On each side of a small dumper's welded frame, a cross tube sticks out from a main rail and carries a battery box. The corner between them needs bracing in the level plane. Take as datum the point where the rail's outer side meets the cross tube's front side. The rail runs forward from there and the cross tube runs 162 mm outward; both are steel tubes 50 mm high, 30 mm wide, with 2.5 mm walls. A jolt of the 30 kg battery is taken as 0.9 kN fore and aft, 147 mm out from the rail. The corner is open to mud and rain. Each machine has a left and a right corner, so 600 pieces are needed a year.

The jolt makes 0.9 x 147 = 132 N m at the root of the cross tube. A flat web in the corner spreads this along the rail instead of leaving it to the joint in a 2.5 mm wall. With a 122 mm leg on the rail, the force at the far end is about 1.1 kN. The other leg is 60 mm, since the bending fades outward.

It is laser cut from 4 mm S235, which welds readily to the tubes, and is powder coated with the frame. The two pointed ends are cut off 6 mm wide, because a sharp tip would burn away under the weld. It has no bends or holes, so the same blank turned over fits the other side. The inner corner is cut off too, 8 mm along each leg: the weld between the two tubes runs up there with a leg of about 3 mm, and would hold a square corner some 1.5 mm off both. The cut clears that weld by about 3.5 mm, and the gap also lets water drain.

The part in FreeCAD (millimetres):

```python
"""Wing gusset. Lies level in the corner of rail and cross tube. Origin in that corner, -x forward along the rail, +y outward."""

import FreeCAD as App
import Part
from FreeCAD import Vector

NOSE_T = 4
WING_GUSSET = (122, 60)
CORNER_CUT = 8  # along each leg, clear of the weld between rail and cross tube


def outline(*corners):
    """A face through corners (x, y)."""
    points = [Vector(x, y, 0) for x, y in corners]
    return Part.Face(Part.makePolygon(points + points[:1]))


long, wide = WING_GUSSET
face = outline((-CORNER_CUT, 0), (0, CORNER_CUT), (0, wide), (-6, wide), (-long, 6), (-long, 0))

result = face.extrude(Vector(0, 0, NOSE_T))
Part.show(result)
```
